Job: keep the copper coils of a 480 V servo motor off the steel of its stator slots. Radii are from the motor's axis, along the middle of the slot. The slot is 7.8 mm wide at radius 28.2 and widens evenly to 15 mm at a flat bottom at 41.5. Two tooth shoes close its inner side except for a mouth 2.4 mm wide.

The core is 46 mm long. Moulded caps sit on the tooth ends between the slots, and no bare steel may show where slot and cap meet. A winding needle works through the mouth, which must stay open. Every bit of slot width counts for copper. The winding may reach 155 °C and is potted in resin later. Twelve slots a motor make 240,000 a year.

Insulation here must be thin, tough against a passing needle and good for 155 °C. Aramid paper 0.25 mm thick does that. A moulded liner would need thicker walls and would take room from the copper.

The liner is one flat rectangle, die-cut and creased hot over a form. It runs under one shoe, down the tooth flank, across the slot bottom and back up to the other shoe. Its two lips end at the edges of the 2.4 mm mouth, so the needle has its full opening. The four creases have an inside radius of 0.3 mm, which keeps the paper from cracking and lets it lie close in the corners.

It is 50 mm long and stands 2 mm out of the core at each end. There it overlaps the sides of the tooth caps, so no steel edge is left bare between paper and plastic. The resin fixes it later.

The model, in CadQuery:

```python
"""Slot liner."""

from math import cos, radians, sin, tan
import cadquery as cq

CORE_L = 46
TEETH = 12
TOOTH_W = 7
SHOE_R = 28.2
SLOT_R = 41.5
SLOT_MOUTH = 2.4
LINER_T, LINER_R, LINER_PROUD = 0.25, 0.3, 2  # the liners stand out of the core and overlap the tooth caps
TOOTH_STEP = 360 / TEETH
LINER_L = CORE_L + 2 * LINER_PROUD


def turn(point, angle):
    a = radians(angle)
    return point[0] * cos(a) - point[1] * sin(a), point[0] * sin(a) + point[1] * cos(a)


def shape(points):
    """A face through the points, with the corners that have a radius rounded."""
    corners = [p[:2] for p in points]
    face = cq.Sketch().polygon(corners + corners[:1])
    for p in points:
        if len(p) > 2:
            face = face.reset().vertices(cq.selectors.NearestToPointSelector((*p[:2], 0))).fillet(p[2])
    return face.reset()


def slot_side(inset=0):
    """One side of a slot that lies along X: the liner's lip, the corner behind the shoe, the corner at the yoke."""
    half, flank = radians(TOOTH_STEP / 2), TOOTH_W / 2 + inset
    lip, root = SHOE_R * tan(half) - SLOT_MOUTH / 2 / cos(half), (SLOT_R - inset - flank * sin(half)) / cos(half)
    return [turn(p, -TOOTH_STEP / 2) for p in ((SHOE_R + inset, lip), (SHOE_R + inset, flank), (root, flank))]


def slot_line(inset=0):
    lip, shoe, root = slot_side(inset)
    side = [lip, (*shoe, LINER_R + LINER_T - inset), (*root, LINER_R + LINER_T - inset)]
    return side + [(x, -y, *r) for x, y, *r in reversed(side)]


liner = cq.Workplane("XY").placeSketch(shape(slot_line() + slot_line(LINER_T)[::-1])).extrude(LINER_L)

result = liner
```
